On our lift shafts a belt pulley sits outboard of a ball bearing, and something has to fill the gap between them. The shaft there is 30 mm in diameter. From the bearing's outer side face to the pulley's hub is 10 mm.

An M10 screw in the shaft's end pulls pulley, filler and the bearing's inner ring together against a shoulder, with about 25 kN. The inner ring is 40 mm outside; beyond it come the seal and the outer ring, which stand still. The housing's opening around the gap is 56 mm. The shaft turns at up to 120 rpm, in a closed column. 160 pieces a year.

The gap is in the clamping path, so this must be a stiff ring with flat, parallel ends, exactly 10 mm long. It touches only parts that turn with it.

I make it 38 mm outside. That is 1 mm a side less than the inner ring, so it cannot rub on the seal, and it clears the housing by 9 mm all round. The bore is 30.2: it slides over the shaft by hand but stays nearly central.

The ring's face is π/4 × (38² − 30.2²) = 418 mm², so 25 kN presses it with 60 MPa, which is low for steel. Free-cutting 11SMnPb30 turns quickly from bar, with bore, front face and outside done in one go before parting off. It is blackened.

The model, in CadQuery:

```python
"""Pulley spacer."""

import cadquery as cq

BELT_X = 131
BEARING_BLOCK_X = 83
BEARING_BLOCK = (25, 132, 105)
BEARING_LIP = (56, 4)
BEARING_6206 = (30, 62, 16)
SHOULDER_X = BEARING_BLOCK_X + BEARING_BLOCK[0] - BEARING_LIP[1] - BEARING_6206[2]
LIFT_PULLEY_W = 34
PULLEY_SPACER = (BEARING_6206[0] + 0.2, 38, BELT_X - LIFT_PULLEY_W / 2 - SHOULDER_X - BEARING_6206[2])


def make_ring(bore, d, length):
    return cq.Workplane("XY").circle(d / 2).circle(bore / 2).extrude(length)


result = make_ring(*PULLEY_SPACER)
```
